Under a drone's right tail panel a servo is reached through a window, and this part closes it flush with the skin. Datum: the hinge line at the pushrod, with "ahead" square to it and "out" toward the tip.

The window is 45 x 61 mm with 3.5 mm corners, centred 51 ahead and 19 out. The panel's outer surface there is slightly curved, 6.9 to 8.8 mm below the hinge. The frame behind has its seat 5.3 mm below the hinge, with four 1.7 mm pilot holes, 16 ahead and behind and 26 out and in from the window's centre, for 2.2 x 6.5 mm tapping screws. The servo's case ends 5 mm below the hinge.

The servo's arm is 2 mm thick and up to 7 mm wide. It turns about a point 58 ahead, on the hinge's level, points down through this part, and swings 25 degrees fore and aft. Expect sun, grass and the odd stone. 100 a year.

The cover is flat inside, where it meets the frame, and curved outside, where it continues the panel. That makes it 1.6 to 3.5 mm thick, different at each corner. Powder printing in PA12 gives such a wedge directly, and it is painted like the skin. It is stiff enough for a stone and needs no ribs.

It measures 44 x 60 mm, which leaves 0.5 mm all round in the window. The flat inner face rests on the frame's seat and clears the servo's case by 0.3 mm.

The arm needs a slot. Near the outer face, 8.5 mm below its pivot, 25 degrees moves it by 4 mm, and half of its width adds about 3.5 mm more. A slot 22 mm long covers that with room to spare. It is 4 mm wide, 1 mm more than the arm on each side.

The four screws pass 2.5 mm holes. Their 5 mm seats leave 1.2 mm under each head, wherever the outer face lies, so one screw length fits and the heads are at least partly sunk.

The part in CadQuery (millimetres):

```python
"""Right tail servo cover.

Drawn in its place on the panel: x points to the drone's nose, z up from the panel's middle plane, and the tip lies toward -y.
The hinge line at the pushrod is at (-1314, -150, 0); on its way out it runs 9 degrees aft of -y.
"""

import math
import cadquery as cq

TAIL_SKIN = 0.8
SEAM = 0.5  # gap round hatches and covers, and at the wing root
CLEAR = {2.2: 2.5, 3: 3.4, 4: 4.5}  # clearance holes
STATIONS = (0, 1.25, 2.5, 5, 10, 15, 20, 30, 40, 50, 60, 70, 80, 90, 100)
NACA = (0, 1.58, 2.18, 2.96, 3.9, 4.46, 4.78, 5, 4.84, 4.41, 3.8, 3.05, 2.19, 1.15, 0)
TAIL_ROOT, TAIL_TIP = (24, -1139, 195, 0), (478, -1300, 106, 0)  # in the plane of the panel
TAIL_END = 462
DEPTH = 0.95  # factor on the section's thickness
FLAP_CHORD = 40
HORN = 150  # y of the linkage
SERVO = 10  # thickness of the servo
SERVO_LENGTH = 30
SERVO_AXIS = 8
HORN_THICK = 2
SERVO_REACH = 58  # from the hinge to the servo's axis
COVER, COVER_SEAT = (44, 60), 1.2
COVER_AT = (SERVO_REACH + SERVO_AXIS - SERVO_LENGTH / 2, 19)
COVER_SCREWS = [(COVER_AT[0] + x, COVER_AT[1] + y) for x in (-16, 16) for y in (-26, 26)]
COVER_Z = -SERVO / 2 - 0.3  # inner face of the servo cover, from the hinge


def station(y):
    """x of the nose, chord, and z of the trailing edge."""
    part = (y - TAIL_ROOT[0]) / (TAIL_TIP[0] - TAIL_ROOT[0])
    return [a + (b - a) * part for a, b in zip(TAIL_ROOT[1:], TAIL_TIP[1:])]


def foil_curve(y, side, out):
    """One side of the aerofoil at y, from the nose back, moved outward by out. side is 1 above and -1 below."""
    nose, chord, z = station(y)
    points = [cq.Vector(nose - chord * s / 100, y, z + side * h * DEPTH * chord / 100) for s, h in zip(STATIONS, NACA)]
    ways = [cq.Vector(0, 0, side), *((b - a).normalized() for a, b in zip(points, points[2:])), cq.Vector(-1, 0, 0)]
    moved = [p + cq.Vector(w.z, 0, -w.x) * (side * out) for p, w in zip(points, ways)]
    return cq.Edge.makeSpline(moved, parameters=[math.sqrt(s) for s in STATIONS])


def section(y, out):
    """The outline at y, out from the inside of the skins."""
    upper, lower = (foil_curve(y, side, out) for side in (1, -1))
    return cq.Wire.assembleEdges([upper, lower, cq.Edge.makeLine(upper.endPoint(), lower.endPoint())])


def hinge_x(y):
    nose, chord, _ = station(y)
    return nose - chord + FLAP_CHORD


# On the hinge line: x forward, y along the hinge.
plane = cq.Plane(
    origin=(hinge_x(HORN), HORN, 0),
    xDir=(1, hinge_x(HORN) - hinge_x(HORN + 1), 0),
    normal=(0, 0, 1),
)

body = cq.Solid.makeLoft([section(y, TAIL_SKIN) for y in (TAIL_ROOT[0] + SEAM, TAIL_END)], True)

slot = (
    cq.Workplane(plane)
    .workplane(offset=COVER_Z)
    .pushPoints([(SERVO_REACH, 0)])
    .slot2D(22, 2 * HORN_THICK)
    .extrude(-SERVO_LENGTH)
)
holes = (
    cq.Workplane(plane)
    .workplane(offset=COVER_Z)
    .pushPoints(COVER_SCREWS)
    .circle(CLEAR[2.2] / 2)
    .extrude(-SERVO_LENGTH)
)
seats = (
    cq.Workplane(plane)
    .workplane(offset=COVER_Z - COVER_SEAT)
    .pushPoints(COVER_SCREWS)
    .circle(2.5)
    .extrude(-SERVO_LENGTH)
)

left = (
    cq.Workplane(plane)
    .workplane(offset=COVER_Z)
    .pushPoints([COVER_AT])
    .rect(*COVER)
    .extrude(-SERVO_LENGTH)
    .edges("|Z")
    .fillet(3)
    .cut(slot)
    .cut(holes)
    .intersect(cq.Workplane(obj=body))
    .cut(seats)
)

result = left.mirror("XZ")
```
